Cooling water enters our pump through a copper tube of 6 mm, 1 mm wall. I need the block that joins this tube to a push-in elbow with a G1/8 thread 6 mm long.

Put the origin on the tube's axis at the block's rear face, y pointing to the pump, z up. The tube reaches in to y = −10.6. The elbow screws in from the front, on an axis 5.5 mm higher, and seats at y = −30.

To the right stands the outlet's block, its face at x = 8. It has M3 threads, 9 mm deep, at y = −5, z = −6 and z = 10, and holds your block; M3 × 20 socket screws are stocked. A valve lies 14 mm below the tube's axis.

The water has up to 7 bar and 35 °C, and its passage may nowhere be narrower than the tube's 4 mm bore. The block touches no vacuum. One per pump, 1,000 pumps a year.

Brass C360 solders well to copper, cuts fast and stands water, so the block is milled from bar and nickel-plated. It measures 16 × 30 × 25 mm.

Two straight holes make the waterway, without a cross drilling to plug. The tube's socket, 6.1 mm wide, runs 19 mm in from the rear; 0.05 mm per side is left for solder. The elbow's hole, 8.8 mm wide, runs 17 mm in from the front, its first 8 mm threaded. They overlap over 6 mm of length and open into each other through a window about 4.9 mm wide. Its 29 mm² compares with 12.6 mm² in the tube.

Both screws cross the block from the left, one above and one below the tube, and pull it flat against its neighbour. Their heads sink 3 mm and lie flush. That leaves 13 mm of shank in this block and 7 mm in the neighbour's thread. The underside is at z = −10, 4 mm clear of the valve.

The part in FreeCAD (millimetres):

```python
"""Inlet block. The origin is the mouth of the tube's socket. Screws pass the inlet block and pull on the outlet block."""

import FreeCAD as App
import Part
from FreeCAD import Vector

G8 = (9.73, 0.907)
TUBE_D = 6
END_X = 8
BLOCK_W = 2 * END_X
BLOCK_L = 30
BLOCK_H = (-10, 15)
WATER_UP = 5.5
CLAMP_SCREWS, CLAMP_SINK = [(-5, -6), (-5, 10)], 3
BLOCK_SCREWS = [(-12, -6), (-26, -6)]

tapped = False

block = Part.makeBox(BLOCK_W, BLOCK_L, BLOCK_H[1] - BLOCK_H[0], Vector(-BLOCK_W / 2, -BLOCK_L, BLOCK_H[0]))
block = block.cut(Part.makeCylinder(TUBE_D / 2 + 0.05, 19, Vector(0, 0, 0), Vector(0, -1, 0)))

water = Vector(0, -BLOCK_L, WATER_UP)
block = block.cut(Part.makeCylinder(4.4, 17, water, Vector(0, 1, 0)))
block = block.cut(Part.makeCylinder(G8[0] / 2, 8, water, Vector(0, 1, 0)))

if tapped:
    for side, places, d, depth in ((-1, CLAMP_SCREWS, 3, 9), (1, BLOCK_SCREWS, 4, 7)):
        for y, z in places:
            block = block.cut(Part.makeCylinder(d / 2, depth, Vector(side * BLOCK_W / 2, y, z), Vector(-side, 0, 0)))
else:
    for y, z in CLAMP_SCREWS:
        place = Vector(-BLOCK_W / 2, y, z)
        block = block.cut(Part.makeCylinder(1.7, BLOCK_W, place, Vector(1, 0, 0)))
        block = block.cut(Part.makeCylinder(3, CLAMP_SINK, place, Vector(1, 0, 0)))

result = block
Part.show(result)
```
